A drone's chemical tank needs a threaded outlet at its lowest point. The tank is HDPE with a 2.5 mm wall and a round hole of 32 mm in the middle of a flat area of its floor, 56 mm across. Count heights downward from the floor's outside.

A removable cover screws on from below with an M36 x 2 internal thread. It seals by a flat gasket of 28 mm bore and 35.5 mm outside against the outlet's end, which must be 17 mm down. The cover's rim reaches 12 mm back up from that end. A basket filter made for a 25 mm outlet pushes in from below and must stay put while the cover is off.

Up to 5 l/min of pesticide mix flows through. The joint to the tank has to stay tight through vibration and repeated opening of the cover. We build 200 tanks a year.

Since the joint must never leak, I weld it. That calls for the tank's own material, so the boss is turned from HDPE bar and spin-welded; its round shape suits both steps.

A 46 mm flange, 3 mm thick, lies on the floor. Round the 32 mm hole it gives 858 mm² of contact for the weld. A 31.5 mm spigot, as long as the wall is thick, centres it in the hole. It must spin freely while the flange is welded, and at 32 mm it would have no play there; 31.5 mm leaves 0.25 mm all round.

The end face is at 17 mm, with M36 x 2 on the last 10 mm and a 1 mm chamfer to start the cover. Above the thread a relief of 33.2 mm diameter gives the tool room to run out. The cover's rim stops 2 mm short of the flange, so the gasket closes before anything else touches.

The bore is a plain 25 mm, which the filter grips. It leaves about 4 mm of wall behind the thread. The gasket bears on the end face from 28 to 34 mm diameter, where the chamfer begins.

The model, in FreeCAD:

```python
"""Outlet boss."""

import FreeCAD as App
import Part
from FreeCAD import Vector

TANK_WALL = 2.5
TANK_BOTTOM = 262
OUTLET_D, OUTLET_PITCH, OUTLET_THREAD, OUTLET_Z, OUTLET_BORE, OUTLET_HOLE, OUTLET_FLANGE = 36, 2, 10, 245, 25, 32, 46
FLANGE_T = 3  # the boss is turned with its thread and spin-welded into the tank
SPIN_PLAY = 0.5  # on the diameter: the spigot spins freely in the tank's hole
OUTLET_BOSS = (OUTLET_D, OUTLET_PITCH, OUTLET_THREAD, TANK_BOTTOM - OUTLET_Z, OUTLET_FLANGE, OUTLET_HOLE - SPIN_PLAY, OUTLET_BORE)


def tank_fitting(d, pitch, threaded, height, flange, spigot, bore):
    """Its flange stands on the tank's wall at z = 0."""
    relief = d / 2 - 0.7 * pitch
    points = [(bore / 2, -TANK_WALL), (spigot / 2, -TANK_WALL), (spigot / 2, 0), (flange / 2, 0), (flange / 2, FLANGE_T), (relief, FLANGE_T), (relief, height - threaded),
              (d / 2, height - threaded), (d / 2, height - pitch / 2), (d / 2 - pitch / 2, height), (bore / 2, height)]
    profile = Part.makePolygon([Vector(x, 0, z) for x, z in points + points[:1]])
    return Part.Face(profile).revolve(Vector(0, 0, 0), Vector(0, 0, 1), 360)


result = tank_fitting(*OUTLET_BOSS)
Part.show(result)
```
